We need an arm that reaches out from a simulator's moving frame to carry one of the two uprights behind a side display.

Measured from the floor under the platform's middle, on the right side: the frame's side rail has its outer face at x = 882.5, is 35 mm high and has its top at z = 865. The upright, a 25 mm square tube turned 23.5° in plan, is centred on x = 1300.8, y = 179.6 and begins at z = 865. A 25 mm tie from the next arm forward arrives at about x = 1293, y = 197.

On the left side the mirrored arm passes a boarding platform that ends at y = 126. Display, upright and their inertia press down with about 350 N. People walk past the outer end. Yearly need: 10.

The arm is a cantilever: 350 N at 418 mm from the rail gives 146 N m. A 35 × 35 × 2.5 mm S355 tube has a section modulus of about 3.1 cm³, so the stress is about 47 MPa. The section also matches the rail's height, so top and bottom run flush and the weld goes all round.

Its 35 mm width carries the turned upright, whose rounded corners span about 31 mm. The tube continues 25 mm past the upright's centre. That leaves just over 9 mm beyond the upright's corner for a weld, and an open square end that takes a standard plug where people pass.

The total length is 443 mm, sawn square at both ends. Centred on the upright, the arm's rear face stays 36 mm clear of the boarding platform. The same piece fits left and right.

The model, in CadQuery:

```python
"""Rear outrigger, lying along x.

The origin is the middle of its end at the side rail. On the right side that is x = 882.5, y = 179.6, z = 847.5 from the floor under the platform's middle.
"""

from math import cos, radians, sin
import cadquery as cq

CAGE, LIGHT = 35, 25
CAGE_TUBE = (CAGE, CAGE, 2.5, 3.5)
CAGE_X = 865
DISPLAY_W = 1620
DISPLAY_DEPTH = 60
DISPLAY_ANGLE = 66.5
DISPLAY_GAP = 3
UPRIGHT_X = 235
STRAP_T = 5
OUTRIGGER_PAST = 25

CAGE_OUT = CAGE_X + CAGE / 2
BEHIND = DISPLAY_DEPTH + STRAP_T + LIGHT / 2  # from a screen to the middle of its uprights
SWEEP, BACK = cos(radians(DISPLAY_ANGLE)), sin(radians(DISPLAY_ANGLE))  # x along and behind the right display
SIDE_DISPLAY = DISPLAY_W / 2 + DISPLAY_GAP + SWEEP * DISPLAY_W / 2
OUTER_UPRIGHT = SIDE_DISPLAY + BACK * BEHIND + SWEEP * UPRIGHT_X

w, h, wall, r = CAGE_TUBE
length = OUTER_UPRIGHT + OUTRIGGER_PAST - CAGE_OUT

bore = (
    cq.Workplane("YZ")
    .rect(w - 2 * wall, h - 2 * wall)
    .extrude(length)
    .edges("|X")
    .fillet(r - wall)
)
tube = cq.Workplane("YZ").rect(w, h).extrude(length).edges("|X").fillet(r).cut(bore)

result = tube
```
